A mower's rotor brake is a 20 mm thick friction block on a swinging lever. A fixed plate stands between the two, so the block is held off the lever by two spacers, one on each M6 screw.

- The lever's face and the block's face must be 16 mm apart, and parallel.
- The spacers move along arc slots 14 mm wide in the plate, and must not touch them.
- The screws go through block and spacer into threads in the lever.
- The block drags with about 0.3 kN at each stop and mustn't rock.
- The block is softer than steel and must not be crushed under the screws.
- Dust and damp. Two per machine, 600 a year.

The slot limits the diameter and the soft block wants it as large as possible. At 12 mm the spacer has 1 mm of air on each side of the 14 mm slot. With a 6.5 mm bore and chamfered edges, its end bears on the block with 62 mm².

The clamped joint resists rocking only if both ends are square and both spacers are equally long. A lathe gives that in one pass: bright bar is drilled, faced and parted at 16 mm. Tube cut on a saw would need facing as well. Free-cutting steel 11SMnPb30 breaks its chips short and suits so small a piece, which is never welded.

The ends have 0.3 mm chamfers, so that no burr holds the faces apart. Zinc plating protects the spacer from damp.

The part in CadQuery (millimetres):

```python
"""Shoe spacer."""

import cadquery as cq

ARM_Y = 352
ARM_T = 10
INNER_Y = 337.5
LEVER_GAP = 1.5
SHOE_T = 20
SHOE_SPACER_D = 12

outside = SHOE_SPACER_D
inside = 6.5
length = ARM_Y + ARM_T + LEVER_GAP - INNER_Y - SHOE_T / 2
chamfer_size = 0.3

sleeve = (
    cq.Workplane("XY")
    .circle(outside / 2)
    .circle(inside / 2)
    .extrude(length)
    .edges("%CIRCLE")
    .chamfer(chamfer_size)
)

result = sleeve
```
